The diesel tank of a firefighting robot is a welded steel box with flat bottom and top plates. Its upright sides are to be designed.

1. Outside, the four sides measure 442 x 304 mm in plan, to suit the two plates.
2. The tank is filled with 80 L and needs at least 5% more room for the fuel to swell.
3. The hood leaves 750 mm for the height of the sides.
4. It must stay tight under the fuel's own head while the vehicle jolts, from -20 to 40 °C.
5. No pipe passes through the sides; all ports are in the plates.
6. 40 tanks are built a year. The brake makes simple bends; welds are done by hand.

Folding all four sides from one strip would close the box round the brake's tool. Four flat sheets need four upright welds. I take the middle way: two equal L-shaped pieces, each with one 90° bend, which leave two upright seams.

Inside 3.04 mm sheet the plan is 435.9 x 297.9, so a height of 670 gives 87 L, almost 9% over the filling.

The head at the bottom is 5.6 kPa. A strip across the 442 side, held at both ends, sees 0.0056 x 442² / (2 x 3.04²) = 59 MPa. Twice that in a jolt is still half the yield of S235.

The bend has a 4 mm inside radius. The free upright edges stop one sheet thickness short of the corner, so the two pieces meet at their inner edges and leave an open groove for the weld.

CAD program (CadQuery, mm):

```python
"""Fuel tank wall."""

import cadquery as cq

SHEET = 3.04
BEND_RADIUS = 4
TANK = (442, 304)
FUEL_H = 670


def tank_wall(height):
    """Two of these make the four walls."""
    x, y = TANK[0] / 2, TANK[1] / 2
    outer = BEND_RADIUS + SHEET
    trim = SHEET + 0.02  # room for the corner weld
    return (
        cq.Workplane("XY")
        .moveTo(-x + trim, -y)
        .lineTo(x - outer, -y)
        .tangentArcPoint((outer, outer))
        .lineTo(x, y - trim)
        .lineTo(x - SHEET, y - trim)
        .lineTo(x - SHEET, -y + outer)
        .tangentArcPoint((-BEND_RADIUS, -BEND_RADIUS))
        .lineTo(-x + trim, -y + SHEET)
        .close()
        .extrude(height)
    )


result = tank_wall(FUEL_H)
```
